Each crank of a robot-joint reducer runs in two taper roller bearings, and this piece sets their preload. It lies in a 42 mm bore between the back of the sliding outer ring and a circlip, in a gap of about 1 mm that differs from crank to crank. The outer ring's back is flat from 33 mm, where its raceway opens, to 41 mm, where its chamfer begins. The rollers and their cage turn inside that opening. In an emergency stop the bearing pushes outwards with about 8 kN. With three cranks in each unit we use 9,000 a year, and the fitter must be able to choose within 0.01 mm.

The fitter measures the gap and picks a ring from a graded set, so I need many cheap rings in accurate steps. They are blanked and pierced from hardened spring-steel strip, then ground on both faces in steps of 0.01 mm around a nominal 1 mm.

The 41.8 mm outside leaves 0.2 mm in the bore, enough to drop in and still lie central. The 36 mm bore stays 1.5 mm back from the edge of the raceway, so the ring bears on the outer ring alone and nothing that turns can touch it.

Up to the start of the chamfer the bearing face measures 302 mm², so 8 kN makes 26 MPa, which is light for this steel.

CAD program (FreeCAD, mm):

```python
"""Shim."""

import FreeCAD as App
import Part
from FreeCAD import Vector

SHIM_D, SHIM_BORE, SHIM_T = 41.8, 36, 1  # bears on the cup alone, clear of the rollers' cage; ground in steps of 0.01 to set the bearings' preload

shim = Part.makeCylinder(SHIM_D / 2, SHIM_T)
shim = shim.cut(Part.makeCylinder(SHIM_BORE / 2, SHIM_T + 2, Vector(0, 0, -1)))

result = shim
Part.show(result)
```
